Under the wafer, an aligner's mechanism is covered by a deck in four parts. This is the left front one; 300 a year.

In mm from the turntable's axis, x right and y rearward, heights from the tops of the walls:
- Cover the area inside (0, -89), (-39, -89), (-112, -46.9), (-112, 105), (0, 105). Other plates adjoin at x 0 and y 105.
- Walls 1.5 thick stand under the outer edge, and a post 20 wide under the front at x 0. Neither has threads on top.
- M3 threads for the plate: (-101, 97), (-9, 97), (-105.5, 16).
- A hub of radius 55 turns in the deck. Its cap reaches radius 59, with its rim 3.5 up. Three slots 14 wide break the rim, where the clamp's arms pass out above the deck.
- A fibre head, 17 along x and 4 along y, stands at (-101, -7), its top 2 up.
- A jig needs an M4 clearance hole at (-87, 38).
- Clean air is drawn down through the gaps; particles must not come up beside the hub.

Everything here lies in one plane, so the plate is a flat laser cutting of 5052-H32, anodised. It has no bent edge to stiffen it, and I make it 2 mm thick. That also brings its top level with the fibre head.

Round the hub the opening has a radius of 56 mm, which leaves a 1 mm gap. The hub's cap overlaps the plate by 3 mm and runs 1.5 mm above it, so there is no straight way up from the mechanism, except at the cap's three slots for the arms. The rim is missing there, and only the air drawn down can hold particles back. That it does is still to be shown, by a particle count at the slots while the hub turns.

The fibre head gets an opening of 18 x 5 mm, 0.5 mm clear all round. Only 2 mm of plate remains outside it, but that strip lies on the wall.

Three 3.4 mm holes take the screws, all in the rear half; the front edge simply rests on the walls and the post. The plate stops 0.2 mm short of both joint lines, so neighbours do not bind. There is one more hole, of 4.5 mm, at (-87, 38), for the jig.

The part in FreeCAD (millimetres):

```python
"""Left front deck."""

from math import radians, tan
import FreeCAD as App
import Part
from FreeCAD import Vector

CLEARANCE = {3: 3.4, 4: 4.5}
HALF_W = 112
NOSE_Y, NOSE_HALF, NOSE_ANGLE = -89, 39, 30
SHOULDER_Y = NOSE_Y + (HALF_W - NOSE_HALF) * tan(radians(NOSE_ANGLE))
SHEET = 1.5
SEAM = 0.4
WINDOW_PLAY = 1
BEND, INNER_W = 2 * SHEET, HALF_W - SHEET
CORNER_Y = 16
DECK_T = 2
DECK_SEAM_Y = 105
DECK_WINDOW_R = 1.5
JIG_HOLE, JIG_HOLE_D = (-87, 38), CLEARANCE[4]
BAR = 10
CORNER_BLOCK = (-(INNER_W - BAR / 2), CORNER_Y)
BEAM_Y = 103.5
BEAM_ROW = BEAM_Y - 6.5
BEAM_SCREWS = [(-101, BEAM_ROW), (-9, BEAM_ROW)]
DECK_SCREWS = [*BEAM_SCREWS, CORNER_BLOCK]
ROTOR_R = 55
FIBRE = (-101, -7)
FIBRE_L = 17
FIBRE_T = 4


def disc(d, point=(0, 0)):
    return Part.makeCylinder(d / 2, DECK_T, Vector(*point, 0))


def upright_edges(shape):
    return [e for e in shape.Edges if abs(e.CenterOfMass.z - DECK_T / 2) < 1e-6]


def window(point, length, width, radius):
    """An opening with corners of this radius."""
    x, y = point
    box = Part.makeBox(length, width, DECK_T, Vector(x - length / 2, y - width / 2, 0))
    return box.makeFillet(radius, upright_edges(box))


right, rear = -SEAM / 2, DECK_SEAM_Y - SEAM / 2
points = [(-NOSE_HALF, NOSE_Y), (right, NOSE_Y), (right, rear), (-HALF_W, rear), (-HALF_W, SHOULDER_Y)]
outline = Part.makePolygon([Vector(*p, 0) for p in points + points[:1]])
deck = Part.Face(outline).extrude(Vector(0, 0, DECK_T))

# round the corners at the nose and the shoulder, where the walls below are bent
bends = [e for e in upright_edges(deck) if e.CenterOfMass.x < -1 and e.CenterOfMass.y < 0]
deck = deck.makeFillet(BEND, bends)

deck = deck.cut(disc(2 * (ROTOR_R + WINDOW_PLAY)))  # the hub cap overhangs this gap as a labyrinth
deck = deck.cut(window(FIBRE, FIBRE_L + WINDOW_PLAY, FIBRE_T + WINDOW_PLAY, DECK_WINDOW_R))
deck = deck.cut(disc(JIG_HOLE_D, JIG_HOLE))
for p in DECK_SCREWS:
    deck = deck.cut(disc(CLEARANCE[3], p))

result = deck
Part.show(result)
```
